- Closes the outer end of a multirotor's arm and holds its navigation lamp.
- The arm's end is a metal sleeve, bored 80.4. Round the bore its face is 86 mm across.
- Inside, the arm tube ends 22 mm behind that face.
- Two M5 screws come in from opposite sides, 10 mm behind the face. Their tips stop 35.5 mm from the axis.
- The lamp is a disc 60 across, 14 deep at its rim and 16 in the middle, weighing 45 g, with a 3 mm lead from its back. It must be seen from ahead of the arm's end.
- Sun, rain and constant vibration.
- 240 a year.

This is a round plug with a recess, and 240 a year don't justify a mould, so I turn it from white PET bar.

The plug is 80 mm across and 20 mm long. It slides into the 80.4 bore and stops 2 mm short of the arm tube. An 84 mm flange, 6 mm thick, covers the mouth of the bore and stays inside the 86 mm face. A 3 mm chamfer finishes its front edge.

The bar is PET because the plug must stay free in the bore, where its play is 0.4 mm. PA6 would jam: it takes up water from damp air and grows by about 0.7%, which is 0.56 mm on 80 mm, and by more in long rain. PET grows by 0.2% at most, or 0.16 mm, which leaves 0.24 mm of play.

The lamp is glued in a recess of 60.2 by 14, its rim flush with the front, and its lead passes through an 8 mm hole. The two side screws enter 5.5 mm holes, 6 mm deep, and work as pegs: they keep the bezel in without threads in plastic. Behind the recess 12 mm of solid plastic remains, so the pegs have firm material round them.

CAD program (CadQuery, mm):

```python
"""Lamp bezel, turned from white PET, which hardly swells in the wet. z = 0 on the face of the metal sleeve (the mount) at the arm's end, and z runs outward."""

import cadquery as cq

ARM_D = 80
BOND = 0.2
CLEAR = {3: 3.4, 4: 4.5, 5: 5.5, 6: 6.6, 8: 8.2, 12: 12.5, 16: 17}
MOUNT_TO = 90
BEZEL_D, BEZEL_H, BEZEL_L, BEZEL_PEG = 84, 6, 20, 80
LAMP_D, LAMP_L, LAMP_LEAD_D = 60, 14, 8
SIDES = (-1, 1)


def half_section(points):
    """(radius, z) points as a face to revolve about z."""
    return cq.Workplane("XZ").polyline(points).close()


r = ARM_D / 2
bezel = half_section([
    (LAMP_LEAD_D / 2, -BEZEL_L),
    (r - 1, -BEZEL_L),
    (r, 1 - BEZEL_L),
    (r, 0),
    (BEZEL_D / 2, 0),
    (BEZEL_D / 2, BEZEL_H - 3),
    (BEZEL_D / 2 - 3, BEZEL_H),
    ((LAMP_D + BOND) / 2, BEZEL_H),
    ((LAMP_D + BOND) / 2, BEZEL_H - LAMP_L),
    (LAMP_LEAD_D / 2, BEZEL_H - LAMP_L),
]).revolve(360, (0, 0, 0), (0, 1, 0))

for side in SIDES:
    bezel = bezel.cut(
        cq.Workplane("XZ", origin=(0, side * r, BEZEL_PEG - MOUNT_TO))
        .circle(CLEAR[5] / 2)
        .extrude(side * 6)
    )

result = bezel
```
